Eight of these per truck, so 1,600 a year: short axles for the rollers that guide a stacker's mast and carriage.

Measure outward from the wall that the axle stands on. It is welded into a 40 mm bore, either in a 14 mm rail or in a 20 mm plate. The bore has a 1.5 mm chamfer at that wall, which leaves room for a small radius under a shoulder. The rail's other face is a sliding track, so nothing may stand out there. The roller has a 35 mm bore and is 23 mm wide. Its near face is 12 mm out, and it's kept on by a circlip to DIN 471, 35 x 1.5.

A track wall faces the axle's end, 46 mm out. A bronze pad with a 3.6 mm head and a pressed 16 mm shank, 10 mm long, takes side thrust there, over 0 to 4 mm of shims. The aim is 0.4 mm of play. Each roller carries up to 16 kN.

The load acts in the middle of the roller, 23.5 mm from the wall, so the root sees 16 kN x 23.5 mm = 376 N m. A 40 mm spigot takes that at 60 MPa.

S355 welds well and is strong enough without hardening, since the roller brings its own race. The stub is turned from bright bar. Seat, groove and pad pocket are cut in one chucking, so they run true to each other.

The spigot is 0.03 mm over 40 and goes in tight. It is 14 mm long, to end level with the rail's track, and its last 6 mm are bevelled for a weld that can be ground flush. A 55 x 8 mm flange sits on the wall and takes a second weld round its rim. A 45 mm collar then sets the roller 12 mm out.

The end is at 40 mm. With the pad's 3.6 mm and 2 mm of shims, 0.4 mm of play is left, and the shims can correct it either way.

The part in OpenSCAD (millimetres):

```openscad
// Roller stub.

$fn = 96;

RAIL_T = 14;
STUB_D = 35;
STUB_COLLAR_D = 45;
STUB_COLLAR = 12;
STUB_SEAT = 23;
STUB_L = 40;
STUB_SPIGOT = 40;
STUB_GRIP = 0.03;  // tight in a finished hole: 60 MPa under the rated load's 375 N m
STUB_FLANGE = [55, 8];
STUB_R = 1;
STUB_BEVEL = 6;
CLIP_GROOVE_D = 33;  // DIN 471, 35 x 1.5
CLIP_GROOVE_W = 1.6;
PAD_SHANK_D = 16;
PAD_POCKET = 12;
SEAT_END = STUB_COLLAR + STUB_SEAT;
eps = 0.01;

// A drilled hole, down from z = 0, that ends in the drill's point.
module blind(d, depth) {
    rotate_extrude()
        polygon([
            [0, -depth - 0.3 * d],
            [d / 2, -depth],
            [d / 2, eps],
            [0, eps]
        ]);
}

// Revolves corners (diameter, z) about z.
module turned(profile) {
    rotate_extrude()
        polygon([for (c = profile) [c[0] / 2, c[1]]]);
}

// Corners (diameter, z) of a collar, a bearing's seat and its circlip's groove, which stand out from a face at z.
function journal(z) =
    let (clip = SEAT_END + CLIP_GROOVE_W)
    [for (c = [
        [STUB_COLLAR_D, STUB_COLLAR],
        [STUB_D, STUB_COLLAR],
        [STUB_D, SEAT_END],
        [CLIP_GROOVE_D, SEAT_END],
        [CLIP_GROOVE_D, clip],
        [STUB_D, clip],
        [STUB_D, STUB_L - 0.8],
        [STUB_D - 1.6, STUB_L],
        [0, STUB_L]
    ]) [c[0], z + c[1]]];

spigot = STUB_SPIGOT + STUB_GRIP;
flange = STUB_FLANGE[0];
lip = STUB_FLANGE[1];

// Fillet between the spigot and the flange.
root = [for (i = [0:12])
    let (a = 180 - 90 * i / 12)
    [spigot + 2 * STUB_R * (1 + cos(a)), STUB_R * (sin(a) - 1)]];

difference() {
    turned(concat(
        [
            [0, -RAIL_T],
            [spigot - 2 * STUB_BEVEL, -RAIL_T],
            [spigot, STUB_BEVEL - RAIL_T]
        ],
        root,
        [
            [flange, 0],
            [flange, lip],
            [STUB_COLLAR_D, lip]
        ],
        journal(0)
    ));
    translate([0, 0, STUB_L])
        blind(PAD_SHANK_D, PAD_POCKET);
}
```
